The chuck holds a 100 mm wafer flat while a mask aligner presses it against a photomask. Datum: wafer centre, y to the rear.

- Wafers: from 0.5 mm thick, standard 0.525, flat at y -47.3. They register on the flat and on the left rim; nothing may stand higher than the wafer.
- Holding vacuum -0.08 MPa, through an M5 hose barb at the left rear edge. Supporting face flat within 2 µm.
- Below is a levelling ball with a flat top, a 20 mm bore 9 deep, and an M6 screw from underneath. The ball's centre lies 10.525 above its flat, and must lie in the standard wafer's upper face.
- The chuck travels ±6 mm in X and Y. Clips under the mask begin 60.5 mm from mid-position.
- Tweezers lift the wafer from the right.
- Wiped daily with isopropanol. 30 a year.

The ball fixes the thickness: 10.525 - 0.525 = 10 mm. Then the wafer tilts about its own face and the pattern doesn't shift.

I turn the chuck from aluminium 6061-T6, anodise it against scratches and lap the top to 2 µm.

- **Diameter.** 106 mm leaves 1 mm outside the rim pin, and at full travel ends 59 mm out, 1.5 short of the clips.
- **Vacuum.** Three ring grooves, 2 mm wide and 0.5 deep, are joined by one across. About 1270 mm² x 0.08 MPa holds with 102 N. The outer ring ends at 45 mm, 2.3 inside the wafer's flat, so it stays covered. Two holes lead down to a side passage with an M5 mouth.
- **Registration.** Three 2 mm holes take pins, two for the flat and one for the rim. The holes run right through, so the pins are pressed in to a gauge: they stand 0.4 mm out, 0.1 lower than the thinnest wafer.
- **Unloading.** A notch 12 wide and 2 deep reaches 4 mm under the wafer, and stops 1 mm short of the outer groove.
- **Seat.** A 19.96 mm pilot, 8 long, centres it on the ball, with an M6 thread inside.

The model, in FreeCAD:

```python
"""Chuck. The origin lies on the ball's flat, 10 mm under the wafer's centre."""

import math
import FreeCAD as App
import Part
from FreeCAD import Vector

UP = Vector(0, 0, 1)
DOWN = Vector(0, 0, -1)
RUN = 0.04


def polar(r, angle, z=0):
    return Vector(r * math.cos(math.radians(angle)), r * math.sin(math.radians(angle)), z)


WAFER_D = 100
WAFER_FLAT = 32.5
WAFER_FLAT_Y = math.sqrt(WAFER_D ** 2 - WAFER_FLAT ** 2) / 2
CHUCK_D = 106
CHUCK_T = 10
CHUCK_PORT_ANGLE = 135
CHUCK_PILOT = 20
CHUCK_PILOT_L = 8
CHUCK_GROOVES, CHUCK_HOLES, CHUCK_PORT_Z = (44, 30, 15), (22, 37), 4.5
GROOVE_DEEP = 0.5
WAFER_PIN_D = 2
TWEEZER_W = 12
TWEEZER_R = 46
TWEEZER_DEEP = 2
WAFER_PINS = [Vector(x, -WAFER_FLAT_Y - WAFER_PIN_D / 2, CHUCK_T) for x in (-12, 12)] + [Vector(-(WAFER_D + WAFER_PIN_D) / 2, 0, CHUCK_T)]  # two for the flat and one for the rim, lower than the wafer


def drill(body, d, depth, points, way=UP):
    """Holes into a face that looks along way."""
    return body.cut([Part.makeCylinder(d / 2, depth, p, way * -1) for p in points])


def cross_drill(body, d, r, depth, angle, z):
    return drill(body, d, depth, [polar(r, angle, z)], polar(1, angle))


def section(*points):
    """Half section of a turned piece, from diameters and heights."""
    corners = [Vector(d / 2, 0, z) for d, z in points]
    return Part.Face(Part.makePolygon(corners + corners[:1]))


pilot = CHUCK_PILOT - RUN
chuck = section((0, -CHUCK_PILOT_L), (pilot - 1, -CHUCK_PILOT_L), (pilot, 0.5 - CHUCK_PILOT_L), (pilot, 0), (CHUCK_D, 0), (CHUCK_D, CHUCK_T), (0, CHUCK_T)).revolve(Vector(0, 0, 0), UP, 360)  # wafer chuck 100

floor = Vector(0, 0, CHUCK_T - GROOVE_DEEP)
rings = [
    Part.makeCylinder(r + 1, GROOVE_DEEP, floor).cut(Part.makeCylinder(r - 1, GROOVE_DEEP, floor))
    for r in CHUCK_GROOVES
]
# the straight groove ends inside the outer ring
slot = Part.makeBox(2 * CHUCK_GROOVES[0], 2, GROOVE_DEEP, Vector(-CHUCK_GROOVES[0], -1, floor.z))
slot = slot.rotated(Vector(0, 0, 0), UP, CHUCK_PORT_ANGLE)
chuck = chuck.cut(slot.multiFuse(rings).removeSplitter())

chuck = drill(chuck, 2, 6.5, [polar(r, CHUCK_PORT_ANGLE, CHUCK_T) for r in CHUCK_HOLES])
chuck = cross_drill(chuck, 3, CHUCK_D / 2, 33, CHUCK_PORT_ANGLE, CHUCK_PORT_Z)
chuck = cross_drill(chuck, 5, CHUCK_D / 2, 6, CHUCK_PORT_ANGLE, CHUCK_PORT_Z)
chuck = drill(chuck, 6, 13, [Vector(0, 0, -CHUCK_PILOT_L)], DOWN)
chuck = drill(chuck, WAFER_PIN_D, CHUCK_T, WAFER_PINS)  # H7 on m6 pins

tweezer = Part.makeBox(CHUCK_D - TWEEZER_R, TWEEZER_W, TWEEZER_DEEP, Vector(TWEEZER_R, -TWEEZER_W / 2, CHUCK_T - TWEEZER_DEEP))
tweezer = tweezer.makeFillet(2.5, [e for e in tweezer.Edges if e.BoundBox.ZLength > TWEEZER_DEEP / 2])
chuck = chuck.cut(tweezer)  # tweezers get under the wafer here

result = chuck.removeSplitter()
Part.show(result)
```
